This piece closes the rod end of a hydraulic cylinder that turns a leg joint of a walking machine. Take z = 0 where it stands on four 8 mm posts, set on a 37 mm square and tapped M5; z points to the cylinder.

- Cylinder: 50 mm square flange with its face at z = 8, screwed through to the posts; bore 32 H8. The piston must come to rest at z = 16, with up to 7.2 kN.
- Rod: 12 mm. A nut guides it and bears at z = -58: flange 30 mm, thread M24x1.5 for 8 mm, then a 19.97 mm pilot to z = -41, which backs a 12 x 20 x 5 seal.
- Valve: M10x1, thread 8 mm long, on an 18 mm flat seat at x = 15.5, z = -12.

Oil is at 69 bar, 90 at worst, and up to 70 °C. We need four a year.

The gland must hold pressure, line up with the bore and stop the piston. I turn it from 6061-T6 and mill the flange square, 8 mm thick. The rod never touches the aluminium: the bore above the seal is 12.5 mm, and the nut does the guiding.

A spigot of 31.95 mm centres the cylinder and carries an O-ring of 2 mm cord. Its groove leaves 1.5 mm, a squeeze of 25%. The spigot's top, at z = 16, is the piston's stop. The rim round a 22 mm recess has 324 mm², so 7.2 kN gives 22 MPa. The recess lets oil reach the piston's face, so that it can start back.

The neck is 30 mm, which leaves 5 mm of wall round the seal. Near the flange it grows to 36 mm, because the valve's 18 mm seat needs a flat that wide at x = 15.5. The valve's thread then ends just outside the 14 mm oil way. A 20° lead-in behind the nut's thread takes the seal into its bore unhurt.

The part in FreeCAD (millimetres):

```python
"""Gland."""

import math
import FreeCAD as App
import Part
from FreeCAD import Vector

X = Vector(1, 0, 0)
Z = Vector(0, 0, 1)


def tan(degrees):
    return math.tan(math.radians(degrees))


LEAD_IN = 0.5
CLEAR = {3: 3.4, 4: 4.5, 5: 5.5, 6: 6.6, 8: 9}
PORT = 10
PORT_PITCH = 1
STAY_SPAN = 37
FLANGE = 50
FLANGE_R = 5
STAYS = [(i * STAY_SPAN / 2, j * STAY_SPAN / 2) for i in (-1, 1) for j in (-1, 1)]
NECK_D = 30
NECK_END = 117
GLAND_SEAT = 175
GLAND_FLANGE = 8
BORE = 32
ROD_D = 12
SPIGOT = 8
NUT_THREAD = 24
NUT_PITCH = 1.5
NUT_REACH = 17
SEAL_OD = 20
SEAL_L = 5
OIL_WAY = 14
ROD_PORT_Z = 163
PORT_FLAT = 15.5
COLLAR_D = 36
COLLAR_L = 22
GLAND_RING = (29, 2)


def revolved(profile):
    """A round piece about the z axis, from the (radius, z) points of half its section."""
    points = [Vector(r, 0, z) for r, z in profile]
    section = Part.Face(Part.makePolygon(points + points[:1]))
    return section.revolve(Vector(0, 0, 0), Z, 360)


def tap_drill(d, pitch):
    return round((d - pitch) * 10 + 1e-6) / 10


def drill(part, at, along, d, depth, pitch=0, thread=0):
    """Cuts a drilled or tapped hole, with the drill's point, into the part."""
    r = (tap_drill(d, pitch) if pitch else d) / 2
    steps = [(d / 2, 0), (d / 2, thread), (r, thread)] if pitch else [(r, 0)]
    hole = revolved([(0, 0), *steps, (r, depth), (0, depth + r / tan(59))])
    placement = App.Placement(at, App.Rotation(Z, along))
    return part.cut(hole.transformed(placement.toMatrix()))


GLAND_GROOVE = 2.8


def make_flange():
    box = Part.makeBox(FLANGE, FLANGE, GLAND_FLANGE, Vector(-FLANGE / 2, -FLANGE / 2, 0))
    return box.makeFillet(FLANGE_R, [e for e in box.Edges if e.BoundBox.ZLength > GLAND_FLANGE / 2])


NECK_L, SPIGOT_D, GLAND_TOP = GLAND_SEAT - NECK_END, BORE - 0.05, GLAND_FLANGE + SPIGOT
GLAND_RING_Z, GUIDE_D, GUIDE_TOP = GLAND_FLANGE + 3.6, ROD_D + 0.5, -29  # only the nut touches the rod
OIL_ROOM = (22, 18)  # the knee's piston lands on the rim round it as the leg comes straight: a stop that no finger reaches
GLAND_NECK = [(NECK_D / 2 - LEAD_IN, -NECK_L), (NECK_D / 2, LEAD_IN - NECK_L), (NECK_D / 2, (NECK_D - COLLAR_D) / 2 - COLLAR_L), (COLLAR_D / 2, -COLLAR_L), (COLLAR_D / 2, 0)]
GLAND_SPIGOT = [(SPIGOT_D / 2 - 1, GLAND_TOP), (SPIGOT_D / 2, GLAND_TOP - 1), (SPIGOT_D / 2, GLAND_FLANGE)]
NUT_TAPPED, NUT_CORE, SEAL_LEAD = 9, 11, 1.5
GLAND_SEAL_ROOM = [((NUT_THREAD - NUT_PITCH) / 2, NUT_CORE - NECK_L), (SEAL_OD / 2 + SEAL_LEAD * tan(20), NUT_CORE - NECK_L), (SEAL_OD / 2, NUT_CORE + SEAL_LEAD - NECK_L),
                   (SEAL_OD / 2, NUT_REACH + SEAL_L + 1 - NECK_L), (GUIDE_D / 2, NUT_REACH + SEAL_L + 1 - NECK_L)]
GLAND_PORT = Vector(PORT_FLAT, 0, ROD_PORT_Z - GLAND_SEAT)
SPOT_FACE = 18


def make_gland():
    neck = revolved([(0, -NECK_L), *GLAND_NECK, (0, 0)])
    spigot = revolved([(0, GLAND_TOP), *GLAND_SPIGOT, (0, GLAND_FLANGE)])
    gland = make_flange().fuse(neck).fuse(spigot).removeSplitter()
    groove = [(GLAND_RING[0] / 2, -1), (BORE, -1), (BORE, 1), (GLAND_RING[0] / 2, 1)]
    gland = gland.cut(revolved([(r, GLAND_RING_Z + way * GLAND_GROOVE / 2) for r, way in groove]))
    thread = [(NUT_THREAD / 2, -NECK_L), (NUT_THREAD / 2, NUT_TAPPED - NECK_L), ((NUT_THREAD - NUT_PITCH) / 2, NUT_TAPPED - NECK_L)]
    oil_way = [(GUIDE_D / 2, GUIDE_TOP - (OIL_WAY - GUIDE_D) / 2 / tan(59)), (OIL_WAY / 2, GUIDE_TOP), (OIL_WAY / 2, GLAND_TOP)]
    gland = gland.cut(revolved([(0, -NECK_L), *thread, *GLAND_SEAL_ROOM, *oil_way, (0, GLAND_TOP)]))
    gland = gland.cut(Part.makeCylinder(SPOT_FACE / 2, 5, GLAND_PORT, X))
    gland = drill(gland, Z * GLAND_TOP, -Z, *OIL_ROOM)
    gland = drill(gland, GLAND_PORT, -X, PORT, 14, PORT_PITCH, 12)
    for x, y in STAYS:
        gland = drill(gland, Vector(x, y, GLAND_FLANGE), -Z, CLEAR[5], GLAND_FLANGE)
    return gland.removeSplitter()


result = make_gland()
Part.show(result)
```
